A bandsaw's foot brake is lifted by a tension spring, and each end of the spring hooks onto a post. Design one post for both ends.

Take the inner face of the housing's rear wall as zero and measure toward the front. The upper post stands on this wall. The lower one sits in a 10.1 mm hole through the brake lever, an 8 mm plate lying from 36 to 44 mm, and points back toward the wall. The spring's middle runs at 21 mm. It is 14 mm across, of 1.8 mm wire, with hooks for a 6 mm seat.

The spring pulls about 43 N with the pedal up, an estimate still to be tested. Pressing the pedal stretches it 10 mm further. The hooks must not wander off under vibration or rub on wall or lever. We need 1,000 posts a year.

Hooks on a plain pin would creep off as the saw shakes, so the post has a neck between two 10 mm diameters. It is turned from S235 bar, welded in place and coated afterwards.

The neck is 6 mm thick, which leaves a 2 mm step at each end, more than the 1.8 mm wire. It is 16 mm long, 2 mm more than the spring's width, so the spring hangs free but stays in line. A 3 mm head closes the end.

The shank is 13 mm long and centres the neck 21 mm from the wall. On the lever, 6 mm of the shank sits in the hole, and the remaining 2 mm of the hole's depth takes the weld. The neck then lies in the same plane as the upper one, and the spring pulls straight.

Even 100 N at the neck's middle, 8 mm from the step, would give 800 N·mm / 21 mm³ = 38 MPa.

The model, in CadQuery:

```python
"""Spring post."""

import cadquery as cq

SPRING_POST_D, SPRING_NECK_D, SPRING_NECK = 10, 6, (13, 29)
lead = 0.5

post = (
    cq.Workplane("XY")
    .circle(SPRING_POST_D / 2)
    .extrude(SPRING_NECK[0])
    .faces(">Z")
    .workplane()
    .circle(SPRING_NECK_D / 2)
    .extrude(SPRING_NECK[1] - SPRING_NECK[0])
    .faces(">Z")
    .workplane()
    .circle(SPRING_POST_D / 2)
    .extrude(3)
    .faces("<Z or >Z")
    .edges()
    .chamfer(lead)
)

result = post
```
